During a scan a breast of up to 130 mm across and 100 mm long hangs in this part, which keeps it on the scanner's vertical axis and catches spilt liquid. It sits loose in a 180 mm bore, on a shoulder that narrows to 166 mm, and two flat detector faces turn about it below, each 79.5 mm from the axis, which must never touch it. Staff need to see the breast, skin lies against the inside and the upper edge, little material should stand before the detectors, and the part is lifted out and disinfected between patients. The yearly need is 30.

Seeing through it and wiping it clean both ask for a smooth, clear, seamless shell. I form it from PETG sheet with air pressure into a polished hollow tool; a plug pushes the sheet ahead so that the wall stays even at this depth. Side and dome have 2.9 times the area of the mouth, so a wall of 2 mm takes sheet of 6 mm.

Outside it is 150 mm, which leaves 4.5 mm to the turning faces. The wall is 2 mm, so the mouth is 146 mm wide inside, and the depth from the flange's top is 114 mm.

The side tapers by 2° to release from the tool and runs into a round dome, which has no corner to thin out in forming or to hold dirt. The flange, routed to 179 mm, drops into the 180 mm bore and rests on the shoulder. Where skin bends over the mouth, the edge is rounded to 10 mm.

The flange is 6 mm thick. One of 2 mm, like the wall, can't be formed: the flange hardly stretches, and stays near the sheet's 6 mm. It ends about level with the rubber sheet round the bore where that lies lowest, and its routed upper edge is rounded to 2 mm for the skin.

The model, in build123d:

```python
"""Breast cup. Keeps the breast on the axis and off the heads, and spills out of the bay; it lifts out to be cleaned"""

import math
from build123d import *

BREAST_OPENING = 180
CUP_D, CUP_DEEP, CUP_WALL, CUP_DRAFT, CUP_LIP = 150, 110, 2, 2, 10  # the clear cup in which the breast hangs; it reaches CUP_DEEP below its seat, and CUP_LIP rounds its mouth
CUP_FLANGE, CUP_EDGE = 6, 2  # the flange keeps the sheet's thickness; CUP_EDGE rounds its routed upper edge


def tan(degrees):
    return math.tan(math.radians(degrees))


def cup_body(inset):
    """The cup's outer form, less inset, with its dome up and a skirt as wide as the flange."""
    r, top, flange = CUP_D / 2 - inset, CUP_WALL + CUP_DEEP - inset, CUP_WALL - inset
    dome = (r - (top - flange) * tan(CUP_DRAFT)) / tan(45 - CUP_DRAFT / 2)
    side = Vector(dome, 0).rotate(Axis.Z, CUP_DRAFT) + Vector(0, top - dome)
    drop = inset * CUP_FLANGE / CUP_WALL  # the flange is thicker than the wall
    face = CUP_WALL - drop
    with BuildPart() as body:
        with BuildSketch(Plane.XZ):
            with BuildLine():
                FilletPolyline(side, (r + (flange - face) * tan(CUP_DRAFT), face), (BREAST_OPENING / 2 - 0.5, face), radius=CUP_LIP - CUP_FLANGE + drop)
                Polyline((BREAST_OPENING / 2 - 0.5, face), (BREAST_OPENING / 2 - 0.5, -CUP_FLANGE), (0, -CUP_FLANGE), (0, top))
                RadiusArc((0, top), side, dome)
            make_face()
        revolve(axis=Axis.Z)
    return body.part


with BuildPart() as cup:
    add(cup_body(0))
    add(cup_body(CUP_WALL), mode=Mode.SUBTRACT)
    fillet(cup.edges().filter_by(GeomType.CIRCLE).group_by(SortBy.RADIUS)[-1].sort_by(Axis.Z)[0], CUP_EDGE)

result = cup.part
```
